The front half of a cleaning robot's lower skirt is also its bumper. Origin: robot centre on the floor; y forward. It hangs by 3.5 mm screws from sliding studs that end at z 156, at (±229, 40) and (±229, 95), and moves 10 mm back and 5 mm forward. At z 122 two 10 mm springs (x ±60) and two 4 mm switch plungers (x ±78) push forward on it at y 246.5; a sponge at z 107 ends the stroke. A lidar, 60 mm across, rises at (0, 192) from z 119. The rear half meets it at y 0. On each side roller parts come out, spanning y 18 to 119 and up to z 93, behind a cover with 10 mm magnets at (y, z) 24/88, 116/88, 140/32 and 5 mm pegs at 41/91, 140/70. Stay within x ±250, y 260, and 15 mm off the floor. Trolleys knock it; 2,000 a year.

Knocks ask for a tough skin, and the curved shape with bosses and ribs asks for a mould, so it is PC-ABS with 3 mm walls. The wall leans 2.5 mm over its 138 mm height, which is the draft.

An inward flange along the top stiffens the rim and carries four bosses for the screws. A round cut in the flange is centred 12.5 mm ahead of the lidar, so that the skirt can move back 10 mm and squash the sponge without touching it. Behind the nose, a pair of ribs beside each spring keeps its end in place.

On each side a hatch, open at the bottom, runs from y 14 to 132.5 up to z 78. An arch of 36 mm radius takes it to z 95, so the roller's parts pass with the head raised and more wall is left at the corners. Each side also has three 10 mm holes for magnets and two of 5.4 mm for pegs. Slides in the mould form these openings.

The part in build123d (millimetres):

```python
"""Front skirt."""

import math
from build123d import *

SIDES = (1, -1)
CORE_X, CORE_Y = 89, 98
WALL = 3
SEAM = 0.6
SKIRT_LOW, SKIRT_TOP, SKIRT_R_LOW, SKIRT_R = 18, 156, 153.5, 151
HATCH_Y, HATCH_TOP, HATCH_ARCH = (14, 132.5), 78, 36  # the arch lies about the raised roller
MAGNETS, COVER_PEGS = [(24, 88), (116, 88), (140, 32)], [(41, 91), (140, 70)]
TIE_X = 229
TIE_Y = (40, 95)
BUMPER_TRAVEL, BUMPER_Z = {1: 10, -1: 5}, {1: 122, -1: 91}  # at the nose and at the tail
BUMPER_SPRING_X = 60
BUMPER_COIL = 10
TRIM_GIVE = 2.5
ISLAND_R = 133
SKIRT_SCREWS = [(s * TIE_X, way * y) for s in SIDES for way in SIDES for y in TIE_Y]
LIDAR_Y = 192
LIDAR_WAY = 62
ROLLER_Y = 70
ROLLER_D = 68
ROLLER_Z = ROLLER_D / 2
CRANK_THROW = 15
TOUCHDOWN = 48  # degrees from the crank's bottom at which the roller meets a level floor: 25 mm of lift above, 5 mm of float below
HEAD_LIFT = CRANK_THROW * (1 + math.cos(math.radians(TOUCHDOWN)))


def tan(degrees):
    return math.tan(math.radians(degrees))


def peg(d, length, draft=1.0):
    """A drafted boss or core pin, d across at z = 0; a negative length points down."""
    return Solid.make_cone(d / 2, d / 2 - abs(length) * tan(draft), abs(length), Plane((0, 0, 0), z_dir=(0, 0, length)))


def rib(length, root, height, draft=0.6):
    """A drafted rib along x; a negative height points down."""
    tip = root / 2 - abs(height) * tan(draft)
    ends = length / 2 - abs(height) * tan(draft)
    return Solid.make_loft([Wire.make_polygon([(x, y, z), (-x, y, z), (-x, -y, z), (x, -y, z)]) for x, y, z in ((length / 2, root / 2, 0), (ends, tip, height))], ruled=True)


def band(section):
    """An (r, z) section on the XZ plane, carried round the body's four sides and corners."""
    face, parts = section.faces()[0], []
    for k, (i, j) in enumerate(((1, 1), (-1, 1), (-1, -1), (1, -1))):
        corner = Location((i * CORE_X, j * CORE_Y, 0), (0, 0, 90 * k))
        parts += [corner * Solid.revolve(face, 90, Axis.Z), corner * Solid.extrude(face, (0, -2 * (CORE_Y, CORE_X)[k % 2], 0))]
    box = face.bounding_box()
    if box.min.X < 0.01:  # a section that reaches the core fills it
        edge = face.edges().sort_by(Axis.X)[0].bounding_box()
        parts.append(Solid.make_box(2 * CORE_X, 2 * CORE_Y, edge.size.Z, Plane((-CORE_X, -CORE_Y, edge.min.Z))))
    return parts[0].fuse(*parts[1:], glue=True).clean().solid()


def storey(*points, rounds=()):
    """The band of an (r, z) polygon; rounds lists (corner, radius)."""
    with BuildSketch(Plane.XZ) as section:
        Polygon(*points, align=None)
        for k, radius in rounds:
            fillet(section.vertices().sort_by_distance((*points[k], 0))[0], radius)
    return band(section.sketch)


def skirt_r(z):
    return SKIRT_R_LOW + (SKIRT_R - SKIRT_R_LOW) * (z - SKIRT_LOW) / (SKIRT_TOP - SKIRT_LOW)


def skirt_body(inset=0.0, low=SKIRT_LOW):
    top = SKIRT_TOP - inset
    return storey((0, low), (skirt_r(low) - inset, low), (skirt_r(top) - inset, top), (0, top), rounds=[(2, 4.5 - inset)])


def skirt(way):
    """The half of the skirt that lies this way along y, with the flange that is screwed to the sliding studs."""
    with BuildPart() as half:
        add(skirt_body())
        add(skirt_body(WALL, SKIRT_LOW - 5), mode=Mode.SUBTRACT)
        add(storey((0, SKIRT_TOP - 10), (ISLAND_R + 1, SKIRT_TOP - 10), (ISLAND_R + 1, SKIRT_TOP + 5), (0, SKIRT_TOP + 5)), mode=Mode.SUBTRACT)
        split(bisect_by=Plane((0, way * SEAM / 2, SKIRT_TOP), z_dir=(0, way, 0.01)))
        with Locations(*[(x, y, SKIRT_TOP - 1) for x, y in SKIRT_SCREWS if way * y > 0]):
            add(peg(7.5, -12))
            add(Pos(0, 0, -12) * peg(2.9, 14, 0.6), mode=Mode.SUBTRACT)
        root = SKIRT_TOP - WALL + 0.2
        with Locations(*[Location((s * BUMPER_SPRING_X + i * (BUMPER_COIL / 2 + 1.5), way * (CORE_Y + SKIRT_R - 5), root), (0, 0, 90)) for s in SIDES for i in SIDES]):  # seats of the bumper's springs
            add(rib(9, 2.4, BUMPER_Z[way] - 2 - root, 0.55))
    return half.part


with BuildPart() as front:
    add(skirt(1))
    with BuildSketch(Plane.YZ):  # hatches for the roller's ends
        with Locations((sum(HATCH_Y) / 2, HATCH_TOP - 50)):
            RectangleRounded(HATCH_Y[1] - HATCH_Y[0], 100, 6)
        with Locations((ROLLER_Y, ROLLER_Z + HEAD_LIFT)):
            Circle(HATCH_ARCH)
        with Locations(*MAGNETS):
            Circle(5)
        with Locations(*COVER_PEGS):
            Circle(2.7)
    extrude(amount=300, both=True, mode=Mode.SUBTRACT)
    with Locations((0, LIDAR_Y + BUMPER_TRAVEL[1] + TRIM_GIVE, SKIRT_TOP)):  # the flange clears the lidar over the whole stroke
        Hole(LIDAR_WAY / 2, WALL)

result = front.part
```
